Design the pin that joins the upper handle of a hand seamer to its jaw. Measure from the middle plane of the tool.

The handle has two walls, 2.5 mm thick, with outer faces 7.7 mm either side of that plane and 6.5 mm holes. The jaw's tail, 10 mm wide and hardened, turns on the pin between them, also with a 6.5 mm hole. The pin must stay still in the handle, so that wear falls on the tail. A full squeeze puts 3.7 kN through the joint.

On one side the pin also carries a small latch. This turns on a flanged bush, 4.2 mm long with a 5.1 mm bore, which must be clamped hard without pinching the handle walls. Allow 5 mm beyond the other wall. It should come out with hand tools. We use 20,000 a year, outdoors.

The pin has three jobs along its length: grip one wall, bear in the tail and clamp the bush. It is cold headed from 23MnB4, hardened and zinc plated.

Under the 8 mm hexagon head, a knurled neck 2 mm long and at least 6.6 mm in diameter presses into the 6.5 mm hole and stops the pin turning. The rest of the shoulder is 6.35 mm and smooth. Two shear planes carry the load: 3,700/(2 × 31.7) = 58 MPa.

The shoulder is 15.6 mm long against 15.4 mm over the walls. The bush therefore clamps against steel 0.2 mm proud of the handle, and the walls are not squeezed. Beyond it come 3 mm of plain stem inside the bush and 8 mm of M5 thread for a standard lock nut.

CAD program (FreeCAD, mm):

```python
"""Link bolt. Its head stands on z = 0, the handle's outer face, and its shank points to -z; the tool's middle plane is z = -7.7."""

from math import cos, radians, sin, sqrt
import FreeCAD as App
import Part
from FreeCAD import Vector

LINK_HOLE = 6.5
PLAY = 0.15  # of a bolt in its holes, before plating
END_PLAY = 0.2
SHEET, INSIDE = 2.5, 10.4
SIDE = INSIDE / 2 + SHEET
M5 = dict(d=5)
LINK_HEAD = (8, 3.5)
HEAD_R, CHAMFER = 0.2, 0.5
RIBS, RIB_GRIP = 2, 0.1  # a knurled neck, whose crests rise above this size, keeps each link bolt from turning in its handle
LINK_BOLT = (LINK_HOLE, 2 * SIDE + END_PLAY, 3, M5, 8, RIBS)

flats, high = LINK_HEAD
rim = flats / sqrt(3) + 0.1

hole, shoulder, plain, size, thread, ribs = LINK_BOLT
shank, neck = (hole - PLAY) / 2, (hole + RIB_GRIP) / 2
r, tip = size["d"] / 2, -shoulder - plain - thread

shank_side = Part.makePolygon([
    Vector(0, 0, tip),
    Vector(r - CHAMFER, 0, tip),
    Vector(r, 0, tip + CHAMFER),
    Vector(r, 0, -shoulder),
    Vector(shank, 0, -shoulder),
    Vector(shank, 0, -ribs - HEAD_R),
    Vector(neck, 0, -ribs),
    Vector(neck, 0, -HEAD_R),
])
head_fillet = Part.Arc(
    Vector(neck, 0, -HEAD_R),
    Vector(neck + HEAD_R * (1 - sqrt(0.5)), 0, -HEAD_R * (1 - sqrt(0.5))),
    Vector(neck + HEAD_R, 0, 0),
).toShape()
head_side = Part.makePolygon([
    Vector(neck + HEAD_R, 0, 0),
    Vector(rim, 0, 0),
    Vector(rim, 0, high - CHAMFER),
    Vector(flats / 2 - 0.2, 0, high),
    Vector(0, 0, high),
    Vector(0, 0, tip),
])
profile = Part.Wire(shank_side.Edges + [head_fillet] + head_side.Edges)
bolt = Part.Face(profile).revolve(Vector(0, 0, 0), Vector(0, 0, 1), 360)

corner = flats / sqrt(3)
corners = [Vector(corner * cos(radians(60 * i)), corner * sin(radians(60 * i)), tip) for i in range(6)]
hexagon = Part.Face(Part.makePolygon(corners + corners[:1])).extrude(Vector(0, 0, -2 * tip))

result = bolt.common(hexagon)
Part.show(result)
```
